A cable loop and an end stop work inside a round drum at the foot of a robot. The drum's front must come off for service and go back on without special tools.

Angles and radii are about the robot's axis, heights from the floor.
- Two fixed drum sheets, outside radius 262, leave the front open from 293° through 0° to 87°.
- Threads to use, at 93° and 287°: M6 in the base at height 42, behind the sheets, and M5 in the sheets at height 400.
- The foot's top is at 28. A turning plate passes above at 470.
- The cables reach out to radius 251.
- Indoor hall; no load but handling. Powder-coated neighbours; 1,000 a year.

A plain rolled sheet does this. I laser cut it from 2 mm DC01, roll it and powder coat it. At about 820 x 438 mm it weighs some 5.6 kg, which one person can lift.

It spans 178°, just under a half circle, so it pulls straight off the front without being sprung open. That gives 12° of overlap, about 55 mm, on each fixed sheet.

Its inside lies at radius 262.2. The 0.2 mm over the neighbours leaves room for two coats of powder. Height runs from 28 to 466 mm, which keeps 4 mm under the turning plate.

Four 6.6 mm holes take the screws. The same size serves the M6 at the foot and the M5 at the top, where the extra play takes up the scatter of three rolled sheets.

The model, in build123d:

```python
"""Drum cover."""

from build123d import *

FOOT_H = 28
DRUM_D, DRUM_T, DRUM_TOP = 524, 2, 466
SIDE_ARC, BACK_ARC, FRONT_ARC = (87, 179.9), (180.1, 293), (-79, 99)  # degrees: the two fixed sheets, which meet at the back, and the cover that laps them
LAP = DRUM_T + 0.2  # the cover lies so much further out, over two coats of powder


def at(origin, z, x=None):
    """A frame at origin whose z points as given."""
    return Plane(origin, x_dir=x or ((0, 0, 1) if z[0] else (1, 0, 0)), z_dir=z).location


def up(z):
    return Pos(0, 0, z)


FORE = (1, 0, 0)
HERE = Location()
CLEAR = {3: 3.4, 4: 4.5, 5: 5.5, 6: 6.6, 8: 9, 10: 11, 12: 13.5, 16: 17.5, 20: 22}
DRUM_SCREW_Z, LAP_Z = FOOT_H + 14, 400
LAP_FEET, LAP_TOPS = ([(angle, z) for angle in (SIDE_ARC[0] + 6, BACK_ARC[1] - 6)] for z in (DRUM_SCREW_Z, LAP_Z))
FRONT_HOLES = [(CLEAR[6], LAP_FEET + LAP_TOPS)]


def on_drum(spots, out=0):
    return [Rot(0, 0, angle) * at((DRUM_D / 2 + out, 0, z), FORE) for angle, z in spots]


def disc(d, z0, z1, places=(HERE,), mode=Mode.ADD):
    with Locations(*[place * up((z0 + z1) / 2) for place in places]):
        Cylinder(d / 2, abs(z1 - z0), mode=mode)


arc = FRONT_ARC
holes = FRONT_HOLES
out = LAP

with BuildPart() as sheet:
    with BuildSketch(Plane.XZ.rotated((0, 0, arc[0]))):
        with Locations((DRUM_D / 2 + out, FOOT_H)):
            Rectangle(DRUM_T, DRUM_TOP - FOOT_H, align=(Align.MAX, Align.MIN))
    revolve(axis=Axis.Z, revolution_arc=arc[1] - arc[0])
    for d, spots in holes:
        disc(d, -10, 1, on_drum(spots, out), Mode.SUBTRACT)

result = sheet.part
```
